The blower knob turns this rotor, which carries a copper contact bridge over a circuit board. Heights are rearward from the rear face of the housing's 2 mm back plate; angles are anticlockwise from the knob's pointer, seen from the rear.

Bearings: a housing bore from -2 to 13, 7.9 mm at its front end and widening rearward; a cover bore from -24 to -28.8, at least 8.6 mm. Knob socket: from -29.3 to -54, 8.1 mm round, flats at 3.25 mm on the pointer's side and 2.95 mm opposite, with a catch window in the first from -31.2 to -34.5.

The bridge is 0.8 mm thick, lies with its rear face at -11.1 and its length at 60 degrees, and has a hole of 11.2 x 9.2 mm. Two springs, 3.6 mm wide and 7.5 mm long when fitted, press on it 9 mm either side of the axis with 4.5 N each. Its contacts are at 14 mm radius. The board's hole is 15 mm.

Five clicks, 30 degrees apart, have crests at 16.8 mm radius, from -2 to -7.6. The plunger, 5.9 x 5.6 mm with 7.6 mm ears, points to -5 degrees; its spring is 11.5 mm long. Stops, at the crests' heights, stand 5.6 mm to the side of the plunger's line at the two end clicks, from 11.7 to 17.9 mm out along it, and take 2 N m. We build 150,000 yearly.

The rotor must insulate, stay true beside a 20 A contact and take 2 N m through an 8 mm stem. PBT with 30% glass does all three; the stem sees about 47 MPa in shear.

An oblong key, 11 x 9 mm, drives the bridge, which fits it only lengthwise. Its corners are rounded to 2 mm, so it is 12.6 mm across and clears the board's hole. A bar behind the flange houses the two springs in 4 mm pockets, so they press straight on the bridge and turn with it.

The rear journal is 7.7 mm, taken from the narrow end of the drafted bore with 0.2 mm of play. A tight fit there could jam and leave the bridge between two speeds.

A radial block on the flange holds the plunger by its ears and also meets the end stops. The bridge drags with about 9 N x 14 mm x 0.2 = 25 N mm, which the clicks must overcome. The mould parts at the flange's rear face, with one slide for the stem's barb.

The model, in FreeCAD:

```python
"""Blower rotor."""

import FreeCAD as App
import Part
from FreeCAD import Vector
from math import atan, cos, radians, sin, tan


def polar(r, angle):
    return (r * cos(radians(angle)), r * sin(radians(angle)))


WALL = 2
DRAFT = 0.6
PLAY = 0.2
BARB = 0.5
SLOPE = tan(radians(DRAFT))
FAN_BORE = 4.1
BOSS_H = 13
CLICKS = range(-180, 1, 45), range(-120, 121, 20), range(0, 121, 30)
POINTERS = [90 - (clicks[0] + clicks[-1]) / 2 for clicks in CLICKS]  # each points straight up in the middle of its range
DETENT_FACES = [(0, 1), (-WALL, -1), (-WALL, -1)]
SPRING_SEATS, PLUNGER_ANGLES, CLICK_DEPTHS = (5.2, 8.4, 5.2), (180, 155, -5), (3.4, 1.9, 3)  # radius, angle from the pointer, crest to valley
CLICK_H = 6
BULGE = 0.53
HOLDER_HALF = 5.6
SPRING_D = 3.6
SPRING_L = 11.5
NOSE_AT = 1.7
NOSE_R = 1.2
SLIDER, SLIDER_TAIL, SLIDER_EAR = (5.9, 5.6), 7.6, (3.8, 1.5)
FLANGE_Z, ROTOR_KEY, ROTOR_KEY_R = -WALL - CLICK_H, (11, 9), 2
ROTOR_JOURNAL = FAN_BORE - (BOSS_H + WALL) * SLOPE - PLAY / 2  # it runs in the narrow end of its drafted bore
JOURNAL_R, SHOULDER_Z, SEAT_Z, CORE_END = 4.2, -23.8, -29.3, -20.5
STEM_R, STEM_FLAT, STEM_BACK, STEM_END = 4, 3.2, 2.9, -52  # two unequal flats: a knob fits one way only
STEM_CATCH = SEAT_Z - 2
KNOB_HUB = 6
BOARD_Z = -13.5
STUD_H = 1
WIPER_ANGLE = -90
WIPER_T = 0.8
SHOE_H = 0.6
WIPER_Z = BOARD_Z + STUD_H + SHOE_H + WIPER_T
WIPER_SPRINGS = (-9, 9)
WIPER_SPRING_L = 7.5


def rounded(corners, r, z0, z1):
    """A prism from z0 to z1 with round corners, each a centre and the direction it faces; it narrows by the draft."""
    half = 180 / len(corners)
    wires = []
    for radius, z in ((r, z0), (r - abs(z1 - z0) * SLOPE, z1)):
        arcs = []
        for x, y, facing in corners:
            points = [Vector(x, y, z) + Vector(*polar(radius, a), 0) for a in (facing - half, facing, facing + half)]
            arcs.append(Part.Arc(*points).toShape())
        edges = []
        for arc, following in zip(arcs, arcs[1:] + arcs[:1]):
            side = Part.LineSegment(arc.Vertexes[-1].Point, following.Vertexes[0].Point)
            edges += [arc, side.toShape()]
        wires.append(Part.Wire(edges))
    return Part.makeLoft(wires, True, True)


def box(x0, y0, x1, y1, z0, z1):
    """A rectangle on the XY plane, extruded from z0 to z1; it narrows by the draft."""
    wires = []
    for d, z in ((0, z0), (abs(z1 - z0) * SLOPE, z1)):
        corners = [(x0 + d, y0 + d), (x1 - d, y0 + d), (x1 - d, y1 - d), (x0 + d, y1 - d), (x0 + d, y0 + d)]
        wires.append(Part.makePolygon([Vector(x, y, z) for x, y in corners]))
    return Part.makeLoft(wires, True, True)


def peg(r, z0, z1, at=(0, 0)):
    """A drafted round boss or core pin, of radius r at z0."""
    height = abs(z1 - z0)
    return Part.makeCone(r, r - height * SLOPE, height, Vector(*at, z0), Vector(0, 0, z1 - z0))


def rod(r, z0, z1):
    return Part.makeCylinder(r, abs(z1 - z0), Vector(0, 0, min(z0, z1)))


def turn(part, angle):
    return part.rotated(Vector(0, 0, 0), Vector(0, 0, 1), angle)


def valley(station):
    """The radius at the foot of a detent's ramps, where the plunger's nose lies on two of them."""
    nose, half_pitch = SPRING_SEATS[station] + SPRING_L + NOSE_AT, radians(CLICKS[station].step / 2)
    slope = atan(CLICK_DEPTHS[station] * (4 * BULGE - 1) / half_pitch / (nose + NOSE_R))
    return nose + NOSE_R / cos(slope)


def crest(station):
    return valley(station) - CLICK_DEPTHS[station]


def plunger_holder(station):
    """A radial block on a wheel, and its pocket, whose shoulders keep the sprung plunger in by its ears."""
    (floor, side), seat, end = DETENT_FACES[station], SPRING_SEATS[station], crest(station) - 0.4
    ear, half, shoulder = SLIDER_EAR[0] + PLAY, SLIDER[0] / 2 + PLAY, seat + SPRING_L - SLIDER_TAIL + SLIDER_EAR[1] + 0.3
    roof, face = floor + side * CLICK_H, floor + side * PLAY
    block = box(4, -HOLDER_HALF, end + 1, HOLDER_HALF, roof, face).common(peg(end, roof, face))
    pocket = box(seat, -ear, shoulder, ear, face, roof).fuse(
        box(seat, -half, end + 1, half, face, roof)
    )
    return turn(block, PLUNGER_ANGLES[station]), turn(pocket, PLUNGER_ANGLES[station])


def knob_seat(end):
    """The two-flat seat between a stem and its knob."""
    flats = box(-STEM_BACK, -KNOB_HUB, STEM_FLAT, KNOB_HUB, SEAT_Z, end)
    return peg(STEM_R, SEAT_Z, end).common(flats)


def knob_end():
    """A wheel's front journal and its stem, with a barb whose two ramps let the knob on and, at a firm pull, off."""
    low, high = STEM_FLAT - 0.1, STEM_FLAT + BARB
    profile = [
        (low, STEM_CATCH),
        (high, STEM_CATCH - 0.6),
        (high, STEM_CATCH - 1),
        (low, STEM_CATCH - 3),
        (low, STEM_CATCH),
    ]
    outline = Part.makePolygon([Vector(x, -1.5, z) for x, z in profile])
    barb = Part.Face(outline).extrude(Vector(0, 3, 0))
    return rod(JOURNAL_R, SHOULDER_Z, SEAT_Z).fuse(knob_seat(STEM_END)).fuse(barb)


def stem_core():
    return peg(1.6, STEM_END, CORE_END)


block, pocket = plunger_holder(2)
wiper_turn = WIPER_ANGLE - POINTERS[2]
springs = [polar(r, wiper_turn) for r in WIPER_SPRINGS]

# a bar that houses the wiper's springs
bar_d = SPRING_D + 2.8
bar = rounded(
    [(WIPER_SPRINGS[1], 0, 0), (WIPER_SPRINGS[0], 0, 180)],
    bar_d / 2,
    FLANGE_Z,
    -WALL - 2 * PLAY,
)

# an oblong key drives the wiper, which fits it only lengthwise
key_x, key_y = ROTOR_KEY[0] / 2 - ROTOR_KEY_R, ROTOR_KEY[1] / 2 - ROTOR_KEY_R
key = rounded(
    [(key_x, key_y, 45), (-key_x, key_y, 135), (-key_x, -key_y, 225), (key_x, -key_y, 315)],
    ROTOR_KEY_R,
    FLANGE_Z - WALL,
    SHOULDER_Z,
)

rotor = (
    rod(crest(2), FLANGE_Z, FLANGE_Z - WALL)
    .fuse(block)
    .fuse(peg(SPRING_SEATS[2] - 0.1, FLANGE_Z, -WALL - PLAY))
    .fuse(peg(ROTOR_JOURNAL, -WALL - PLAY, 3))
    .fuse(turn(bar, wiper_turn))
    .fuse(turn(key, wiper_turn))
    .fuse(knob_end())
)
for at in springs:
    rotor = rotor.cut(peg(SPRING_D / 2 + PLAY, FLANGE_Z - WALL, WIPER_Z + WIPER_SPRING_L, at))
rotor = rotor.cut(pocket).cut(peg(2.6, 3, CORE_END + WALL)).cut(stem_core())

result = rotor.removeSplitter()
Part.show(result)
```
